- Two of these carry a floor brush at each end of a tracked pool cleaner and let it follow the floor.
- The arm swings about the wheel axle: 13° below level on a flat floor, 5° further down, 15° up.
- At the axle it takes a pressed-in plastic bush of 50 mm. At 138 mm from there it takes the brush's bush, 22 mm.
- At 81 mm an M6 screw ties it to a cross bar that meets its inner face.
- Sideways room: 10 mm, between M5 screw heads on the frame and the wheel's inner face.
- Those four heads lie on a 32 mm radius round the axle, at 45° to level. A key must reach them through the wheel's holes without removing the arm.
- Load: 120 N at the brush in any direction, at which the tracks slip.
- Chlorinated water. 600 a year.

With 10 mm of room the arm is a flat plate. At 6 mm thick it leaves about 2 mm on each side and still gives both bushes a seat.

The outline is two arcs joined by tangents: 66 mm radius round the axle and 19 mm round the brush. A sideways 120 N bends it most across the middle of the large seat. There at most 120 × 138 = 16.6 Nm acts on 132 − 50 = 82 mm of width, which gives 34 MPa. Aluminium 5052-H32 yields near 190 MPa and stands up well to water once powder coated.

Four 6.6 mm holes repeat the pattern of the frame's screws. They line up when the arm is lifted level, which its 15° upward travel allows. A further 6.6 mm hole takes the tie screw.

Laser cutting suits 600 flat plates a year, but its edge is too rough for a press fit. The two seats are therefore cut small and bored together in one clamping, which also fixes their 138 mm spacing.

The model, in build123d:

```python
"""Brush arm."""

import math
from functools import cache
from build123d import *

DOWN = (Align.CENTER, Align.CENTER, Align.MAX)


def ring(r, count, start=0):
    """Places spaced evenly on a circle."""
    return [(r * math.cos(a), r * math.sin(a)) for a in (math.radians(start + 360 * k / count) for k in range(count))]


NECK_BOLTS = ring(32, 4, 45)
ARM_L = 138
ARM_T = 6
ARM_R = 66
ARM_TIP_R = 19
ARM_SEATS = (50, 22)
TIE_AT = 81


def level(places, z):
    return [(x, y, z) for x, y in places]


def bore(places, d, depth):
    with Locations(*places):
        Cylinder(d / 2, depth, align=DOWN, mode=Mode.SUBTRACT)


@cache
def make_brush_arm():
    slope = math.acos((ARM_R - ARM_TIP_R) / ARM_L)
    big, small = Vector(math.cos(slope), math.sin(slope)) * ARM_R, Vector(ARM_L + ARM_TIP_R * math.cos(slope), ARM_TIP_R * math.sin(slope))
    with BuildPart() as p:
        with BuildSketch():
            with BuildLine():
                ThreePointArc(big, (-ARM_R, 0), (big.X, -big.Y))
                Line((big.X, -big.Y), (small.X, -small.Y))
                ThreePointArc((small.X, -small.Y), (ARM_L + ARM_TIP_R, 0), small)
                Line(small, big)
            make_face()
        extrude(amount=ARM_T)
        for x, d in ((0, ARM_SEATS[0]), (TIE_AT, 6.6), (ARM_L, ARM_SEATS[1])):
            bore([(x, 0, ARM_T)], d, ARM_T)
        bore(level(NECK_BOLTS, ARM_T), 6.6, ARM_T)  # with the arm level, a key reaches the neck's screws through wheel and arm
    return p.part


result = make_brush_arm()
```
